- Holds a microphone capsule in the mouth end of a handset and keeps knocks and handling noise away from it.
- Capsule: 9.7 mm across, 4.5 mm high, sound port at the front, two wires at the back.
- Datum: the inner face of the plastic mouthpiece. The sound holes that serve the capsule lie within 4.6 mm of the axis.
- A ring on that face, 13.0 mm bore and 4 mm high, is there to locate the holder.
- A fixed floor lies 12 mm behind the datum, with a 5 mm wire hole on the axis.
- The capsule must not touch the mouthpiece. Nothing else holds it.
- Breath and damp reach it.
- One per handset: 20,000 a year.

Soft support, breath and damp suggest EPDM rubber, compression-moulded in one piece with a pin from each half.

The boot is a sleeve 12.5 mm long for a 12 mm space, so the floor squeezes it by 0.5 mm and nothing rattles. Outside it starts at 12.8 mm and slips into the ring with the help of a chamfer.

The capsule's pocket is 9.2 mm across, so the rubber stretches by 9.7/9.2, about 5%, and grips. That also swells the outside to roughly √(12.8² + 9.7² − 9.2²) = 13.2 mm, a light press in the 13.0 mm ring.

In front, a lip 1 mm thick with an 8.2 mm opening holds the capsule off the mouthpiece. Behind the capsule the bore narrows to 7.5 mm, which keeps it from backing out and leaves room for the wires. The lip is thin enough to strip off its mould pin.

The model, in OpenSCAD:

```openscad
// Microphone boot. It is stretched over the capsule, and its lip keeps that off the mouthpiece.

$fn = 96;

THIN = 2.0;
CAP_H = 14;
CAP_FLOOR = THIN - CAP_H;
MIC_D = 9.7;
MIC_H = 4.5;
MIC_BOOT_D = 13;
MIC_LIP = 1;

height = 0.5 - CAP_FLOOR;
draft = 0.6;
chamfer = 0.6;
eps = 0.01;

// A drafted hole along z, d across at its tip. Its cone runs on by over at both ends.
module peg(d, root, tip, taper = draft, over = 0) {
    h = abs(tip - root);
    translate([0, 0, root])
        mirror([0, 0, tip < root ? 1 : 0])
            translate([0, 0, -over])
                cylinder(
                    h = h + 2 * over,
                    r1 = d / 2 + (h + over) * tan(taper),
                    r2 = d / 2 - over * tan(taper)
                );
}

// The drafted outside, d across at the bottom before its chamfer.
module body(d) {
    rotate_extrude()
        polygon([
            [0, 0],
            [d / 2 - chamfer, 0],
            [d / 2 + chamfer * sin(draft), chamfer * cos(draft)],
            [d / 2 + height * tan(draft), height],
            [0, height]
        ]);
}

difference() {
    body(MIC_BOOT_D - 0.2);
    peg(MIC_D - 1.5, 0, MIC_LIP, over = eps);
    peg(MIC_D - 0.5, MIC_LIP, MIC_LIP + MIC_H, 0.1);
    peg(7.5, height, MIC_LIP + MIC_H, over = eps);
}
```
